This part closes the floor and left wall of a chromatograph's oven, a welded box 250 mm wide, 250 mm high and 211 mm deep inside. Air in it reaches 400 °C and cycles daily.

From the inner lower left rear corner (x forward, y right, z up):
- the roof and right wall are one 0.8 mm piece, with inner faces at z 250 and y 250; its left edge turns down 12 mm outside your wall
- the rear wall has 12 mm edges turned forward, which lie inside yours
- the front frame's rear face is at x 210.8; its opening matches the box, and heat-break slots start 13 mm outside the opening
- insulation starts 1 mm below the floor's inner face and 2 mm outside the side walls' inner faces, and ends 2.2 mm short of the frame

The roof piece, the rear wall and the front frame are joined to it permanently. The box may grow rearward only. Yearly need: 1,000.

Daily cycles to 400 °C call for stainless 304. At 0.8 mm it folds tightly, spot-welds well and stores little heat. Laser cutting and folding need no dedicated tool at this volume.

Floor and left wall come from one sheet, so the corner between them has no seam. On the right, a 12 mm lip turns up outside the neighbour's wall and gives the spot welds a lap. The left wall stops 1 mm below the roof, clear of the bend there.

At the mouth both faces turn outward against the front frame. The flanges reach 12 mm below the floor's inner face and about 11 mm outside the wall's, so every weld lies inside the heat-break slots. The wall and the right lip end 1.6 mm short of the frame, which leaves room for the mouth's bends.

The part in OpenSCAD (millimetres):

```openscad
// Liner floor. The box's inner lower left rear corner lies at (344, 145, 60); x runs forward, y right and z up.

$fn = 96;
eps = 0.01;

X = [1, 0, 0];
Y = [0, 1, 0];
Z = [0, 0, 1];

LENGTH = 556;
SHEET = 1.2;
OVEN_Y = [145, 395];
OVEN_Z = [60, 310];
OVEN_BACK = 344;
FRAME_X = LENGTH - SHEET;
LINER_T = 0.8;
LINER_LAP = 12;

LINER_X = [OVEN_BACK - LINER_T, FRAME_X];
LINER_SEAM = [LINER_X[0], FRAME_X - 2 * LINER_T];

y0 = OVEN_Y[0];
y1 = OVEN_Y[1];
z0 = OVEN_Z[0];
z1 = OVEN_Z[1];
t = LINER_T;
r = t; // inner bend radius

// The flat part of the floor, between its bends
FLAT_X = LINER_SEAM;
FLAT_Y = [y0 - t + r + t, y1 + 2 * t - r - t];

function polar(r, angle, centre = [0, 0]) = centre + r * [cos(angle), sin(angle)];
function middle(span) = (span[0] + span[1]) / 2;

module block(x, y, z) {
    translate([x[0], y[0], z[0]])
        cube([x[1] - x[0], y[1] - y[0], z[1] - z[0]]);
}

// A bend and its flange. root: middle of the inner face's edge where the bend begins; the flange turns from out toward up.
module lip(root, out, up, leg, width) {
    side = cross(out, up);
    steps = $fn / 4;
    multmatrix([for (i = [0:2]) [out[i], up[i], side[i], root[i]]])
        linear_extrude(width, center = true)
            polygon(concat(
                [[-eps, 0]],
                [for (i = [0:steps]) polar(r, -90 + 90 * i / steps, [0, r])],
                [[r, r + leg], [r + t, r + leg]],
                [for (i = [0:steps]) polar(r + t, -90 * i / steps, [0, r])],
                [[-eps, -t]]
            ));
}

// A side wall's flange to the front frame; y is the wall's outer face.
module mouth_flange(y, outward, z) {
    lip([LINER_SEAM[1], y, middle(z)], X, Y * outward, LINER_LAP - 3 * LINER_T, z[1] - z[0]);
}

union() {
    block(FLAT_X, FLAT_Y, [z0 - t, z0]);

    // Left side wall
    lip([middle(LINER_SEAM), FLAT_Y[0], z0], -Y, Z, z1 - 1 - z0 - r, LINER_SEAM[1] - LINER_SEAM[0]);

    // Right lap
    lip([middle(LINER_SEAM), FLAT_Y[1], z0], Y, Z, LINER_LAP - r, LINER_SEAM[1] - LINER_SEAM[0]);

    // Front flange
    lip([FLAT_X[1], middle(FLAT_Y), z0 - t], X, -Z, LINER_LAP - t - r, FLAT_Y[1] - FLAT_Y[0]);

    mouth_flange(y0 - t, -1, [z0 + 2 * t, z1 - 1]);
}
```
